This floor carries a flying car's electrics and ties its 6061 rails together. Sizes in mm; x from the centreline, y aft of the front axle.

The rails, 50.8 wide, stand on it at x ±200 from y 328 to 1,075, then rise. Behind that it hangs from them by welded side plates, 3 thick, outer faces at x ±220, from y 1,150 to 1,683, and by 25.4 square struts at x ±200, y 1,713. Cross members lie beneath, outer faces at y 328 and 1,735, and ribs at 850, 1,530.

Screws from below:
- M6: x ±24, ±144 at y 723, 1,018, 1,377, 1,672.
- M5: x −65, −33, 103, 135 at y 1,104; x −135, −103, 33, 65 at y 1,291; x −128, 40 at y 1,104 ±18; x −40, 128 at y 1,291 ±18; x ±90 at y 1,200; x 126, 151 at y 1,200 ±12.
- M3, from above: x −155, −125 at y 1,200, 10 mm hole midway for the cable of the range finder beneath.

Four 16 kg batteries, 395 long, lie in abreast pairs and see 2.3 g. A diode unit sheds heat downward. Two a year.

The floor has to hold 64 kg of batteries, join two rails and cool a diode unit. One flat 6061 plate does all three, and welds to the rails. It is laser cut, holes included, so the screw pattern needs no marking out.

It runs from y 328 to 1,735, flush with the cross members. At 458.8 mm wide it stands 4 mm proud of each rail, which leaves a ledge for the weld.

The thickness is 4.76 mm. A pair of batteries at 2.3 g weighs 722 N. Even if only the long edges held the plate, 459 mm apart, that would bend a strip 395 mm long to about 36 MPa, holes included. Even the softened metal beside a weld takes three times that.

Holes are normal clearance: 6.6, 5.5 and 3.4 mm. The corners are rounded to 4 mm.

The part in CadQuery (millimetres):

```python
"""Floor."""

import cadquery as cq

CLEAR = {3: 3.4, 4: 4.5, 5: 5.5, 6: 6.6, 8: 9, 10: 11, 12: 13}  # ISO 273 clearance holes


def spot(place, x=0, y=0, z=0):
    return (place * cq.Location((x, y, z))).toTuple()[0]


T5 = 4.76
WALL = 3
RAIL = (50.8, 50.8, WALL)
RAIL_X = 200
RAIL_FRONT = 328
FLOOR_END = 1735
FLOOR_T = T5
PACK_X = 84
PACK_FACES = (1058, 1337)
PACK_BOLTS = [(x, -y) for x in (-60, 60) for y in (40, 335)]
BUS_PITCH = 34
PACK_PLUS = (65, 12)
FUSE_STUDS, CONTACTOR_STUDS = (30, -30), (15, -15)  # inlet and outlet
FUSE_AT, FUSE_BOLTS = (PACK_PLUS[0] - FUSE_STUDS[0], PACK_PLUS[1] + BUS_PITCH), ((-16, 0), (16, 0))
CONTACTOR_AT, CONTACTOR_BOLTS = (FUSE_AT[0] + FUSE_STUDS[1] - BUS_PITCH - CONTACTOR_STUDS[0], FUSE_AT[1]), ((0, -18), (0, 18))
PACKS = [
    cq.Location((s * PACK_X, y, 0), (0, 0, 1), 90 - 90 * end)
    for s in (1, -1)
    for end, y in zip((1, -1), PACK_FACES)
]
BAY_Y = 1200
BRANCH_BOLTS, COMBINER_BOLTS = ((0, -12), (0, 12)), ((-90, 0), (90, 0))
BAY_UNITS = {"Combiner": ((0, BAY_Y), COMBINER_BOLTS), "Road fuse": ((126, BAY_Y), BRANCH_BOLTS), "Converter fuse": ((151, BAY_Y), BRANCH_BOLTS)}
FINDER_AT, FINDER_BOLTS, FINDER_WAY = (-140, BAY_Y), ((-15, 0), (15, 0)), 10
FLOOR_HOLES = [
    (spot(pack, origin[0] + x, origin[1] + y), CLEAR[d])
    for pack in PACKS
    for origin, bolts, d in (((0, 0), PACK_BOLTS, 6), (FUSE_AT, FUSE_BOLTS, 5), (CONTACTOR_AT, CONTACTOR_BOLTS, 5))
    for x, y in bolts
]
FLOOR_HOLES += [((cx + x, cy + y), CLEAR[5]) for (cx, cy), bolts in BAY_UNITS.values() for x, y in bolts]
FLOOR_HOLES += [((FINDER_AT[0] + x, FINDER_AT[1] + y), CLEAR[3]) for x, y in FINDER_BOLTS] + [(FINDER_AT, FINDER_WAY)]


def round_holes(points, d):
    return cq.Workplane("XY").pushPoints([p[:2] for p in points]).circle(d / 2).extrude(FLOOR_T)


floor = (
    cq.Workplane("XY")
    .center(0, (RAIL_FRONT + FLOOR_END) / 2)
    .rect(2 * RAIL_X + RAIL[1] + 8, FLOOR_END - RAIL_FRONT)
    .extrude(FLOOR_T)
    .edges("|Z")
    .fillet(4)
)
for d in sorted({d for _, d in FLOOR_HOLES}):
    floor = floor.cut(round_holes([p for p, size in FLOOR_HOLES if size == d], d))

result = floor
```
